- Purpose: holds the two rear motors of a 250 mm quadcopter and steadies its video antenna.
- Positions from the aircraft's centre, x sideways, y aft, in mm.
- Motors on top at (±95.5, 81), turned 14 degrees to follow swept arms; M3 screws on 16 and 19 circles; a 6 clip on the shaft's end just below the face; a lead plug 11.6 x 5.2, its corners rounded 2.5 at one end and 1.5 at the other, that passes down through the part, inboard.
- M3 posts underneath at (±43, 59.3) and (±39, 74.5). An upright 1.5 thick props the part at y 51.8, x ±17 to ±31.5.
- Ahead, a 2 thick deck lies flush. Its end is 7 wide at y 59 and widens forward at 45 degrees to 32. The joint plate below has M2 holes at (±12, 55).
- The antenna's 6.3 stem runs aft above at x 5.5; a cable tie 2.5 wide holds it near y 78.
- 4.4 N upward from each motor; outdoor use.
- 1,500 a year.

A sheet part does all of this, since every neighbour meets it on a flat face. I take 2 mm 7075-T6, flush with the deck, laser-cut, tumbled and anodised. Aluminium is equally stiff in every direction, so the 14 degree sweep costs nothing.

The motor is about 57 mm from its posts. Across both post holes and the two long slots some 21 mm of metal remains, so full thrust gives 4.4 x 57 / 14 = 18 MPa.

The motor slots and the 13 x 6 mm plug slot turn with the arm, so the leads leave along it. An 8 mm hole clears the shaft's clip. A window near the tail leaves a bar 3 mm wide behind it, and the cable tie goes round this bar and the antenna's stem. The front edge is notched at 45 degrees, 0.3 mm clear of the deck.

The part in CadQuery (millimetres):

```python
"""Rear wing."""

import math

import cadquery as cq

PLATE_T = 2
M2_HOLE, M3_HOLE = 2.2, 3.2
CORNER_R = 1.5
MOTOR_X, MOTOR_Y = 95.5, 81
REAR_SWEEP = 14
TIP_R = 12.5
MOUNT_SHORT, MOUNT_LONG = 16, 19  # the 16 x 19 motor cross, M3
SHAFT_ROOM = 8
LEAD_SLOT_W, LEAD_SLOT_L, LEAD_SLOT_AT = 6, 13, 16.5  # passes the motor's plug; its outer end lies under the motor
SIGHT_D, SIGHT_AT = 3, 30.5
RAIL_SLOT_W = 3.2
REAR_EDGE = [(20, 46.5), (34, 50.5), (38.5, 48.2), (73.5, 60.2), (75.5, 64), (98, 70), (93, 91.5), (70, 87), (65.5, 89.8), (30.5, 82), (28, 78), (20, 76.5), (11.5, 76.5), (7, 80)]
REAR_RAIL_SLOTS = [[(31.7, 77.6), (32.8, 78.7), (64.8, 85.7), (66.8, 84.4)], [(37.8, 53.2), (39.2, 52.5), (70.6, 63.2), (71.3, 64.9)]]
REAR_POSTS = [(43, 59.3), (39, 74.5)]
TAIL_WINDOW = [(10.5, 69.7), (12.5, 72), (6, 77)]
DECK_Y = 0.5
DECK_HALF, DECK_SIDE, DECK_TAPER = 16, 46, 12.5  # its ends are cut at 45 degrees and let into the wings
SEAM = 0.3
SPLICE_AT, SPLICE_PITCH = 54.5, 12


def both_sides(half):
    """The points of the +x half, then their mirror images in the order that closes an outline."""
    return [*half, *[(-x, y) for x, y in reversed(half) if x]]


def rounded(points, radius):
    """A polygon with every corner rounded."""
    return cq.Workplane("XY").polyline(points).close().extrude(PLATE_T).edges("|Z").fillet(radius)


SPLICE_YS = (DECK_Y - SPLICE_AT, DECK_Y + SPLICE_AT)


def rail_slot(path):
    """The long slot with hooked ends that leaves a rail along an arm."""
    slot = cq.Workplane("XY")
    for a, b in zip(path, path[1:]):
        angle = math.degrees(math.atan2(b[1] - a[1], b[0] - a[0]))
        slot = slot.union(
            cq.Workplane("XY")
            .pushPoints([((a[0] + b[0]) / 2, (a[1] + b[1]) / 2)])
            .slot2D(math.dist(a, b) + RAIL_SLOT_W, RAIL_SLOT_W, angle)
            .extrude(PLATE_T)
        )
    return slot


def arm_cuts(y, sweep, rail_slots):
    """Motor mount, lead slot, sight hole and rail slots of both arms of a wing."""
    cuts = (
        cq.Workplane("XY", origin=(MOTOR_X, y, 0))
        .transformed(rotate=(0, 0, sweep))
        .circle(SHAFT_ROOM / 2)
        .polarArray((MOUNT_SHORT + MOUNT_LONG) / 4, 45, 360, 4)
        .slot2D((MOUNT_LONG - MOUNT_SHORT) / 2 + M3_HOLE, M3_HOLE)
        .pushPoints([(-LEAD_SLOT_AT, 0)])
        .slot2D(LEAD_SLOT_L, LEAD_SLOT_W)
        .pushPoints([(-SIGHT_AT, 0)])
        .circle(SIGHT_D / 2)
        .extrude(PLATE_T)
    )
    for path in rail_slots:
        cuts = cuts.union(rail_slot(path))
    return cuts.union(cuts.mirror("YZ"))


seam_y = DECK_Y + DECK_SIDE + DECK_TAPER + SEAM
seam_x = DECK_HALF - DECK_TAPER + SEAM / 2
ear_y = REAR_EDGE[0][1]

tips = cq.Workplane("XY").pushPoints(both_sides([(MOTOR_X, MOTOR_Y)])).circle(TIP_R).extrude(PLATE_T)
wing = (
    cq.Workplane("XY")
    .polyline(both_sides([(seam_x, seam_y), (seam_x + seam_y - ear_y, ear_y), *REAR_EDGE]))
    .close()
    .extrude(PLATE_T)
    .union(tips)
    .edges("|Z")
    .filter(lambda e: abs(e.Center().x) < MOTOR_X)
    .fillet(CORNER_R)
    .cut(arm_cuts(MOTOR_Y, REAR_SWEEP, REAR_RAIL_SLOTS))
    .cut(rounded(both_sides(TAIL_WINDOW), CORNER_R))
)
wing = (
    wing.faces(">Z")
    .workplane(origin=(0, 0, PLATE_T))
    .pushPoints(both_sides(REAR_POSTS))
    .hole(M3_HOLE)
    .pushPoints(both_sides([(SPLICE_PITCH, SPLICE_YS[1])]))
    .hole(M2_HOLE)
)

result = wing
```
